Four of these hold up the middle of a drone's battery tray, two along each side.
- Datum: the tray's lower outer corner; y outward, z up, mm.
- The tray is 1.5 mm sheet with a rim 13 high and an outer bend radius of 3. Behind the rim stands a 1 mm wall.
- An M3 screw, 10 long, passes through at z 8.5 into a thread behind the wall. That thread begins right at the wall's inner face and is 4 deep.
- The battery's edge lies at y -19.5.
- Load: the 2.88 kg battery at 20 g in a hard landing, shared by eight side fastenings, so about 70 N each, downward.
- The ground is 42 below the tray when the drone stands.
- Outdoors. 480 a year.

Without support at mid-length the tray's floor sags between its corner screws. The tab is an L that hangs on the wall's screw and reaches under the floor.

It reaches 18 mm inboard, nearly to the battery's edge. If the whole 70 N sits at the tip, the root of the 16 x 5 mm foot sees 70 x 18 / 67 mm³ = 19 MPa, which PA12 can take for an instant where no sharp corner raises it. It is printed standing on its end, so every layer is a complete L and the bending doesn't pull layers apart.

The upright is 5 mm thick and rises to z 14. A 6.2 mm counterbore leaves 2.2 mm under the screw's head. With 1.5 mm of rim and 1 mm of wall, the 10 mm screw then reaches 5.3 mm inward and fills the thread. The two outer edges are rounded to 1.5 mm.

The screw's place sets the thickness. The foot's moment also bends the upright, about the middle of its thickness, and beside the counterbore only 9.8 mm of its width is 5 mm thick: up to 70 x 20.5 / 41 mm³ = 35 MPa. At 4 mm thick it would see 70 x 20 / 26 mm³ = 54 MPa, more than the 48 or so that PA12 has. The load pulls the inner corner open, so the corner has a radius of 2.5 mm, which clears the tray's bend of 3.

The part in build123d (millimetres):

```python
"""Tray tab."""

from build123d import *

M3_CLEAR = 3.4
TRAY_SCREW_Z = 8.5
TAB_W = 16
TAB_T = 5
TAB_REACH = 18
TAB_H = 14
TAB_SEAT = 2.2
TAB_BLEND = 2.5  # the load pulls the inner corner open; the tray's bend of 3 clears it


def facing(point, way):
    """A place whose z axis points that way."""
    return Location(Plane(origin=point, z_dir=way))


with BuildPart() as tab:  # it hangs on the wall and carries the tray nearly to the battery's edge; its origin is the tray's lower outer corner
    with BuildSketch(Plane.YZ) as section:
        Polygon((-TAB_REACH, 0), (-TAB_REACH, -TAB_T), (TAB_T, -TAB_T), (TAB_T, TAB_H), (0, TAB_H), (0, 0), align=None)
        fillet(section.vertices().group_by(Axis.X)[-1], 1.5)
        fillet(section.vertices().sort_by_distance((0, 0, 0))[0], TAB_BLEND)
    extrude(amount=TAB_W / 2, both=True)
    with Locations(facing((0, TAB_T, TRAY_SCREW_Z), (0, 1, 0))):
        CounterBoreHole(M3_CLEAR / 2, 3.1, TAB_T - TAB_SEAT)

result = tab.part
```
